Water jets must not get under the encoder connector of a servo motor. You are designing the seal between the connector's base and the flat plastic seat below it.

The base has a groove on its underside, 0.9 mm deep and 1.5 wide. The groove's inner wall is a rectangle of 15.1 by 19.9 with 1.25 corner radii. Two small screws close the joint until base and seat touch, so keep the closing force low. The seal must stay in the groove while the connector is turned over and fitted by hand.

It stays compressed for the motor's life at about 90 °C and may meet oil mist. It is needed 60,000 times a year.

Oil mist points to nitrile rubber. Lasting warmth of 90 °C is close to its limit of about 100 °C, so it must be a peroxide-cured grade, which takes less set than an ordinary one. A round cord is the right section for two small screws, because it first touches along a line and so closes with little force.

The cord is 1.2 mm thick. In the 0.9 mm groove it is squeezed by 0.3 mm, or 25%. Its section is 1.13 mm² and the groove's is 1.35 mm², so 16% stays free and the rubber never fills the groove and holds the joint open.

A straight cord would need a glued joint and would spring out at the corners. I mould the gasket as a closed loop in the groove's own shape, 16.0 by 20.7 mm on its centre line with 1.85 mm corners. A loop of 16.3 by 21.1 mm would only touch the groove's inner wall and have no grip on it, so it could drop out when the connector is turned over. Mine is 2% smaller, so that it is stretched onto the wall and stays there. Its inner side then lies against the wall all the way round. The stretch thins the cord by about 1%, which leaves a squeeze of 24% and 18% of the groove free. Pressing it in a shut mould suits such a plain loop.

The model, in build123d:

```python
"""Encoder gasket."""

from build123d import *

GASKET = 1.2
GASKET_GROOVE = 1.5
SIGNAL_SEAL, SIGNAL_SEAL_AT = (16.6, 21.4), 1.2
GASKET_LESS = (0.3, 0.4)  # the loop is moulded smaller by this, 2%, so that it is stretched onto the groove's inner wall


def pad(size, radius, at=(0, 0), grow=0):
    with BuildSketch() as outline:
        with Locations(at):
            RectangleRounded(size[0] + 2 * grow, size[1] + 2 * grow, radius + grow)
    return outline.sketch


def signal_track(grow=0.0, less=(0, 0)):
    """The inner wall of the encoder gasket's groove, or an outline that lies further out; less takes from its sides and keeps its corners."""
    return pad((SIGNAL_SEAL[0] - less[0], SIGNAL_SEAL[1] - less[1]), 2, (SIGNAL_SEAL_AT, 0), grow - GASKET_GROOVE / 2)


track = signal_track(GASKET / 2, GASKET_LESS).wire()

with BuildPart() as gasket:
    with BuildSketch(Plane(origin=track @ 0, z_dir=track % 0)):
        Circle(GASKET / 2)
    sweep(path=track)

result = gasket.part
```
